The forearm of a handling robot needs a hollow link between its roll joint and its wrist. Behind it is a cone with a Ø134 centring bore and twelve M8 threads on Ø162. The wrist housing, 398 mm ahead of that face, has the same bore and sixteen M8 on Ø162. Each joint also has a Ø6 dowel at radius 81 mm, on the left as seen from behind, level with the axis and midway between two threads. A Ø38 drive shaft turns inside, so the screws must be reached from outside. Two M8 eye bolts on top, 12 and 389 mm from the rear face, guide a thin cable. A hard stop bends the link with up to 3,320 N·m. Every kilogram here loads the joints behind it. Quantity: 300 a year.

Low mass asks for aluminium, and casting tube and flanges in one piece saves two welds and their distortion. The tube lies down in the sand round a single straight core.

It is Ø144 outside and Ø126 inside. That section has a modulus of 121 cm³, so 3,320 N·m gives 27 MPa, modest for A356. The outside diameter follows from the screws: on Ø162 their heads reach in to radius 74.5 mm, 2.5 mm clear of the tube. Each screw is laid in from the side, between the flanges, and driven outward into its neighbour.

The flanges are Ø178 x 23 and Ø185 x 18 mm. They are thick enough to take the eye bolts in their rims, between two screws, so no hole breaks through the tube. Flanges and 5 mm pilots are turned after casting, which keeps both ends square and in line for the drive shafts.

The model, in CadQuery:

```python
"""Forearm tube. Z runs forward along its axis, with the rear flange's face at z = 275; +Y is up."""

import math
import cadquery as cq

SLIP = 0.03  # the pilots are four times this smaller in diameter than their bores

TUBE_START = 275
TUBE_END = 673
TUBE_D, TUBE_BORE, TUBE_PILOT = 144, 126, 134
REAR_FLANGE, FRONT_FLANGE = (178, 23), (185, 18)  # diameter, thickness
BOLT_PCD, BOLT_CLEAR = 162, 9
GUIDES = (287, 664)
POINT = math.tan(math.radians(20))  # of a 140 degree drill

C = 0.5
PILOT_R = (TUBE_PILOT - 4 * SLIP) / 2
FRONT_BACK = TUBE_END - FRONT_FLANGE[1]
GUIDE_TIP, GUIDE_SEATS = 76, [flange[0] / 2 - 1 for flange in (REAR_FLANGE, FRONT_FLANGE)]


def dowel_hole(level, way):
    """A 6 mm reamed hole, 9 deep, that runs along Z from level; way is 1 or -1."""
    r, core, depth, drilled = 3, 2.9, 9, 11
    section = [(0, 0), (r, 0), (r, depth), (core, depth), (core, drilled), (0, drilled + core * POINT)]
    return (
        cq.Workplane("XZ", origin=(BOLT_PCD / 2, 0, level))
        .polyline([(x, way * z) for x, z in section])
        .close()
        .revolve(360, (0, 0), (0, 1))
    )


def guide_hole(z, seat):
    """An M8 tapped hole from above, with a 16 mm spot face at y = seat."""
    r, core = 4, 3.4
    thread_end = GUIDE_TIP - 2
    drill_end = thread_end - 2.5 * 1.25
    return (
        cq.Workplane("XY", origin=(0, 0, z))
        .polyline([
            (0, drill_end - core * POINT), (core, drill_end), (core, thread_end), (r, thread_end),
            (r, seat), (8, seat), (8, seat + 1), (0, seat + 1),
        ])
        .close()
        .revolve(360, (0, 0), (0, 1))
    )


pilots = (
    cq.Workplane("XY", origin=(0, 0, TUBE_START - 5))
    .circle(PILOT_R)
    .extrude(TUBE_END - TUBE_START + 10)
    .faces("<Z or >Z").edges().chamfer(C)
)
rear_flange = (
    cq.Workplane("XY", origin=(0, 0, TUBE_START))
    .circle(REAR_FLANGE[0] / 2)
    .extrude(REAR_FLANGE[1])
    .faces("<Z").edges().chamfer(1)
    .faces(">Z").edges().chamfer(C)
)
front_flange = (
    cq.Workplane("XY", origin=(0, 0, FRONT_BACK))
    .circle(FRONT_FLANGE[0] / 2)
    .extrude(FRONT_FLANGE[1])
    .faces(">Z").edges().chamfer(1)
    .faces("<Z").edges().chamfer(C)
)

tube = (
    cq.Workplane("XY", origin=(0, 0, TUBE_START))
    .circle(TUBE_D / 2)
    .extrude(TUBE_END - TUBE_START)
    .union(rear_flange)
    .union(front_flange)
    .union(pilots)
    .cut(cq.Workplane("XY", origin=(0, 0, TUBE_START - 5)).circle(TUBE_BORE / 2).extrude(TUBE_END - TUBE_START + 10))
)

rear_bolts = (
    cq.Workplane("XY", origin=(0, 0, TUBE_START))
    .polarArray(BOLT_PCD / 2, 15, 360, 12)
    .circle(BOLT_CLEAR / 2)
    .extrude(REAR_FLANGE[1])
)
front_bolts = (
    cq.Workplane("XY", origin=(0, 0, FRONT_BACK))
    .polarArray(BOLT_PCD / 2, 11.25, 360, 16)
    .circle(BOLT_CLEAR / 2)
    .extrude(FRONT_FLANGE[1])
)
tube = (
    tube.cut(rear_bolts)
    .cut(dowel_hole(TUBE_START, 1))
    .cut(front_bolts)
    .cut(dowel_hole(TUBE_END, -1))
)

for z, seat in zip(GUIDES, GUIDE_SEATS):
    tube = tube.cut(guide_hole(z, seat))

result = tube
```
